- Job: closes the left end of a two-cylinder air drive, takes in its air and carries both end stops
- Datum: middle of the joint face's lower edge; y across, z up, mm
- Cylinders, bore 40, at (±30, 31.5); pistons come within 6.9 of the joint face
- Housing's end 111 wide and 57 high, its corners cut at 45°, 9 below and 4.5 above; a fibre gasket, 0.45 thick when tightened, seals the joint round cylinders and galleries
- M5 screws at (±50, 52), (−7.5, 51), (7.5, 5.5), (±50, 13.5)
- Line A feeds the front cylinder (−y) and a housing gallery at (−35, 5.5); line B feeds the back cylinder and a gallery at (35, 6)
- Supply hoses G1/8, reached from the outer end
- Two M10 stop screws at (±30, 33.5), turned from outside. Heads 23.9 across and 4.8 thick, each with an O-ring for a 24 bore, move 1 each way and must not come out; DIN 472 circlips for a 25 bore are available
- Load: 6 bar, and 2,250 N on one stop at a time
- Indoors; 600 a year

The stop's thread sets the thickness. With 15 mm of plate, 9.7 mm of M10 thread engages at mid setting, and a G1/8 port gets its 8.5 mm. I mill it from 6061-T6 and hard anodise it.

Two spigots, 39.8 across and 6 long, locate it in the cylinders and hold the stop heads. Each has a 24 mm bore for the seal, and a circlip groove near its mouth that keeps the head in. The groove lies in a wider 25 mm bore, so the O-ring goes in without scraping over it.

All air ways are straight 4.2 mm drillings. Ports A and B each open into a riser from below, which feeds the cylinder, and a cross drilling from the side joins the riser to its gallery. Line B has a spare port. M5 set screws close the open ends. The cap screws have 9 mm of metal under their heads.

The part in build123d (millimetres):

```python
"""Thick cap."""

import math
from build123d import *

M5 = (5, 0.8, 4.2)
M10 = (10, 1.5, 8.5)
G1_8 = (9.728, 0.907, 8.8)  # ISO 228 pipe thread
DRILL_ANGLE = 118
MOUTH = 0.2
EDGE, LEAD_IN = 0.3, 0.5  # broken edges, and chamfers where a part goes in
WIDTH = 111
HEIGHT = 57
TOP_CHAMFER, LOW_CHAMFER = 4.5, 9
BORE_Y = 30
BORE_Z = 31.5
BORE_LEAD, BORE_LEAD_ANGLE = 1, 30  # for the seals of pistons and stops
AIR_D, OVERRUN = M5[2], 1  # a drilling runs this far past the axis of the one that it meets
GALLERY_A, GALLERY_B = (-35, 5.5), (35, 6)  # the housing's whole length; extruded, as no drill reaches so far
PLUG_SEAT_D = 6
PLUG_THREAD = 6.6
THICK_T = 15
CAP_H = 56.5
SPIGOT_D, SPIGOT_L = 39.8, 6
SCREW_HOLE_D, SCREW_SEAT_D, RELIEF_W, RELIEF_R = 5.5, 9.4, 11, 5
THICK_SEAT = 9
SINK_D = 13  # countersink of the thick cap's lowest screw, which nicks its edge
TOP_SCREWS = [(-50, 52), (50, 52)]
MIDDLE_SCREWS = [(-7.5, 51), (7.5, 5.5)]
THICK_LOW_SCREWS = [(-50, 13.5), (50, 13.5)]  # clear of the cross drillings
THICK_SCREWS = TOP_SCREWS + MIDDLE_SCREWS + THICK_LOW_SCREWS
AIR_X, AIR_Z, NOTCH_Y = -5.2, 6.5, 50  # the thick cap's plugged drillings
RISER_A, RISER_B, RISER_SPARE = -17.5, 16, 41.5
FEED_Z, DRIVE_PORT_Z = 22.5, 15  # into the left chambers, and ports A and B
SPARE_PORT = (38, 10)  # second port of B
DRIVE_PORT_THREAD, DRIVE_PORT_DRILLED = 8.5, 10  # G1/8 to ISO 16030
STOP_Z = 33.5
STOP_TRAVEL = 1  # each way from mid setting
STOP_HEAD_D = 24
STOP_HEAD_T = 4.8
KEEPER_BORE_D = 25
KEEPER_GROOVE_D = 26.2
KEEPER_EDGE = 1.8
CLIP_T = 1.2
CLIP_GROOVE_W = 1.3
UP, DOWN = (Align.CENTER, Align.CENTER, Align.MIN), (Align.CENTER, Align.CENTER, Align.MAX)
BORES = [(-BORE_Y, BORE_Z), (BORE_Y, BORE_Z)]
RISERS = [(RISER_A, FEED_Z), (RISER_B, FEED_Z), (RISER_SPARE, SPARE_PORT[1])]  # and the height that each reaches
STOP_AXES = [(-BORE_Y, STOP_Z), (BORE_Y, STOP_Z)]
KEEPER_DEPTH = KEEPER_EDGE + CLIP_T
KEEPER_BORE_DEPTH, STOP_BORE_DEPTH = KEEPER_EDGE + CLIP_GROOVE_W + LEAD_IN, KEEPER_DEPTH + STOP_HEAD_T + 2 * STOP_TRAVEL
STOP_LEAD = (KEEPER_BORE_D - STOP_HEAD_D) / 2 / math.tan(math.radians(BORE_LEAD_ANGLE))


def drill_point(d):
    return d / 2 / math.tan(math.radians(DRILL_ANGLE / 2))


def facing(at, out):
    """A place on a face that looks along out; holes go the other way."""
    return Plane(origin=at, z_dir=out).location


def bored(d, depth, lead=0):
    Cylinder(d / 2, depth, align=DOWN, mode=Mode.SUBTRACT)
    if lead:
        Cone(d / 2, d / 2 + lead, lead, align=DOWN, mode=Mode.SUBTRACT)


def drilled(d, depth, lead=0):
    bored(d, depth, lead)
    with Locations((0, 0, -depth)):
        Cone(0, d / 2, drill_point(d), align=DOWN, mode=Mode.SUBTRACT)


def tapped(thread, depth, drilled_to=0):
    bored(thread[0], depth, MOUTH)
    if drilled_to:
        drilled(thread[2], drilled_to)


def seal_lead(d, depth=BORE_LEAD):
    Cone(d / 2, d / 2 + depth * math.tan(math.radians(BORE_LEAD_ANGLE)), depth, align=DOWN, mode=Mode.SUBTRACT)


def body_outline(height):
    """The chamfered section of housing and caps, as (y, z)."""
    y, knee = WIDTH / 2, HEIGHT - TOP_CHAMFER
    half = [(y - LOW_CHAMFER, 0), (y, LOW_CHAMFER), (y, knee), (y - (height - knee), height)]
    return half + [(-y, z) for y, z in reversed(half)]


def relief_outline(y, z):
    """The open relief round a cap screw, as (y, z): it runs out through the nearest edges."""
    out, up = math.copysign(RELIEF_W, y), math.copysign(RELIEF_W, z - HEIGHT / 2)
    far_y = y + out if abs(y) > BORE_Y else y + out / 2
    far_z = z + up if z > HEIGHT / 2 else -RELIEF_W / 2
    return [(y - out / 2, far_z), (y - out / 2, z - up / 2), (far_y, z - up / 2), (far_y, far_z)]


def relief_sketch(screws):
    with BuildSketch(mode=Mode.PRIVATE) as reliefs:
        for y, z in screws:
            corners = relief_outline(y, z)
            rounds = corners[1:2] if abs(y) > BORE_Y else corners[1:3]
            with BuildSketch(mode=Mode.PRIVATE) as one:
                Polygon(*corners, align=None)
                fillet([v for v in one.vertices() if any(math.dist(c, (v.X, v.Y)) < EDGE for c in rounds)], RELIEF_R)
            add(one.sketch)
    return reliefs.sketch


def cap_blank(thickness, way):
    """A cap's plate, which grows along way, with two spigots for the bores on its other side."""
    with BuildPart(mode=Mode.PRIVATE) as blank:
        with BuildSketch(Plane.YZ):
            Polygon(*body_outline(CAP_H), align=None)
        extrude(amount=thickness, dir=(way, 0, 0))
        with Locations([facing((0, *at), (-way, 0, 0)) for at in BORES]):
            Cylinder(SPIGOT_D / 2, SPIGOT_L, align=UP)
        chamfer(blank.faces().sort_by(Axis.X)[::way][0].edges() + blank.faces().sort_by(Axis.X)[::way][1].edges(), EDGE)
    return blank.part


outer = lambda at: facing((-THICK_T, *at), (-1, 0, 0))
inner = lambda at, x=0: facing((x, *at), (1, 0, 0))
with BuildPart() as cap:
    add(cap_blank(THICK_T, -1))
    extrude(Plane.YZ.offset(-THICK_SEAT) * relief_sketch(TOP_SCREWS), amount=THICK_T, dir=(-1, 0, 0), mode=Mode.SUBTRACT)
    with Locations([outer(at) for at in THICK_SCREWS]):
        bored(SCREW_HOLE_D, THICK_T)
    with Locations([outer(at) for at in MIDDLE_SCREWS + THICK_LOW_SCREWS]):
        bored(SCREW_SEAT_D, THICK_T - THICK_SEAT)
    with Locations(outer(MIDDLE_SCREWS[1])):
        Cone(SCREW_SEAT_D / 2, SINK_D / 2, (SINK_D - SCREW_SEAT_D) / 2, align=DOWN, mode=Mode.SUBTRACT)

    # Stop screws: thread outside; inside the circlip's groove, in a bore that the seal passes freely, and the seal's bore
    with Locations([outer(at) for at in STOP_AXES]):
        tapped(M10, THICK_T)
    with Locations([inner(at, SPIGOT_L) for at in STOP_AXES]):
        bored(STOP_HEAD_D, STOP_BORE_DEPTH)
        bored(KEEPER_BORE_D, KEEPER_BORE_DEPTH, EDGE)
        with Locations((0, 0, -KEEPER_EDGE)):
            bored(KEEPER_GROOVE_D, CLIP_GROOVE_W)
        with Locations((0, 0, -KEEPER_BORE_DEPTH)):
            seal_lead(STOP_HEAD_D, STOP_LEAD)

    # Ports, risers and cross drillings of lines A and B
    with Locations([outer(at) for at in ((RISER_A, DRIVE_PORT_Z), (RISER_B, DRIVE_PORT_Z), SPARE_PORT)]):
        tapped(G1_8, DRIVE_PORT_THREAD, DRIVE_PORT_DRILLED)
    for y, z in RISERS:
        with Locations(facing((AIR_X, y, 0), (0, 0, -1))):
            tapped(M5, PLUG_THREAD, z + OVERRUN)
    with Locations([inner(at, SPIGOT_L) for at in ((RISER_A, FEED_Z), (RISER_B, FEED_Z), GALLERY_A, GALLERY_B)]):
        drilled(AIR_D, SPIGOT_L - AIR_X)
    for side, riser in ((-1, RISER_A), (1, RISER_B)):
        with BuildSketch(Plane.XZ.offset(-side * NOTCH_Y)):
            with Locations((AIR_X, 0)):
                SlotCenterToCenter(2 * AIR_Z, PLUG_SEAT_D, rotation=90)
        extrude(amount=LOW_CHAMFER, dir=(0, side, 0), mode=Mode.SUBTRACT)
        with Locations(facing((AIR_X, side * NOTCH_Y, AIR_Z), (0, side, 0))):
            tapped(M5, PLUG_THREAD, NOTCH_Y - abs(riser) + OVERRUN)

result = cap.part
```
